In a hand-worked water-syringe robot arm, four control syringes lie side by side in a rack, and this upright piece steadies their barrels 21 mm ahead of the flanges. Measured from the rack's middle and the baseboard's top face, the barrels are 17.3 mm across, with axes 13.5 mm up and 18 and 54 mm to each side. A lid lies 25 mm up. Two end plates, 3 mm thick, cross this piece with their middles 67.5 mm to each side; each has an open slot 2.9 mm wide that runs 12.5 mm up from its lower edge. A skewed thumb presses a barrel sideways with about 10 N. Children build the rack without glue, and 20,000 are needed a year.

The piece guides barrels and locks the end plates, so a flat plate does it: 3 mm plywood, laser-cut, which also fits the end plates' 2.9 mm slots with a light grip.

Four holes of 17.6 mm give the barrels 0.3 mm of play, enough to push them through by hand. The plate is 25 mm high, so the lid rests on it. The thinnest wood is the 2.7 mm above each hole, and the lid backs it.

The end plates' slots open downwards, so mine open upwards: 12.5 mm deep and 2.9 mm wide, with mouths flared by 0.5 mm. The ends can then drop in after the syringes are through. At 145 mm long, the plate keeps about 3.5 mm of wood outside each slot. Anything much shorter would leave a sliver that snaps when the end is pressed in.

CAD program (CadQuery, mm):

```python
"""Rack wall, drawn lying flat: Y is up in the rack, from the middle of the lower edge."""

import cadquery as cq

PLY = 3
LAP = PLY - 0.1  # the open slot of a cross-lap grips the sheet
LEAD = 0.5  # lead-in at the mouth of every lap
PLAY = 0.3
CONTROL_D = 17.3
BASE_W = 145
RACK_H = 25
RACK_END_SPAN = 135
CONTROL_PITCH = 36
CONTROL_H = 13.5
CONTROL_XS = [(k - 1.5) * CONTROL_PITCH for k in range(4)]


def lap_slot(depth, width=LAP):
    """An open slot that runs down from its flared mouth at the origin."""
    edge = [(width / 2 + LEAD, 0), (width / 2, -LEAD), (width / 2, -depth)]
    outline = [(-x, y) for x, y in edge] + edge[::-1]
    return cq.Workplane("XY").polyline(outline).close().extrude(PLY)


wall = (
    cq.Workplane("XY")
    .box(BASE_W, RACK_H, PLY, centered=(True, False, False))
    .faces(">Z")
    .workplane(origin=(0, 0, 0))
    .pushPoints([(x, CONTROL_H) for x in CONTROL_XS])
    .hole(CONTROL_D + PLAY)
)
for x in (-RACK_END_SPAN / 2, RACK_END_SPAN / 2):
    wall = wall.cut(lap_slot(RACK_H / 2).translate((x, RACK_H, 0)))

result = wall
```
